- What it is for: shutting the cable space in a robot's base from below, against dust and splashes.
- Where it goes: in a round recess of the iron base, 332 mm across and 6 mm deep, measured up from the floor on which the base stands.
- It lies on a gasket that is 1.2 mm thick when tightened.
- Eight M4 button-head screws, evenly spaced on a 314 mm circle; the heads are 2.2 mm high.
- Neither cover nor screws may touch the floor.
- No load but the gasket's pressure.
- Yearly need: 300.

The recess sets the thickness. Gasket, a 2 mm sheet and the screw heads add up to 1.2 + 2 + 2.2 = 5.4 mm, so 0.6 mm stays free above the floor. With 3 mm sheet the heads would stand 0.4 mm too low and the base would rock on them.

The cover is a flat disc of DC01, 330 across, which drops into the recess with 1 mm all round. Its eight holes are 4.5 for M4, enough play to find all the threads. A laser cuts outline and holes in the same run, so it needs neither a tool nor a second operation. Paint protects it from floor water.

CAD program (build123d, mm):

```python
"""Bottom cover."""

from functools import cache
from build123d import *

CLEAR = {2: 2.4, 3: 3.4, 4: 4.5, 5: 5.5, 6: 6.6, 8: 9, 10: 11, 12: 13.5}
BOTTOM_D = 330
BOTTOM_T = 2
BOTTOM_CIRCLE = 314
BOTTOM_SCREWS = 8


def bottom_outline(opening_r=0):
    with BuildSketch() as sketch:
        Circle(BOTTOM_D / 2)
        with PolarLocations(BOTTOM_CIRCLE / 2, BOTTOM_SCREWS, 180 / BOTTOM_SCREWS):
            Circle(CLEAR[4] / 2, mode=Mode.SUBTRACT)
        if opening_r:
            Circle(opening_r, mode=Mode.SUBTRACT)
    return sketch.sketch


@cache
def make_bottom_cover():
    """Closes the base from below.."""
    with BuildPart() as cover:
        extrude(bottom_outline(), BOTTOM_T)
    return cover.part


result = make_bottom_cover()
```
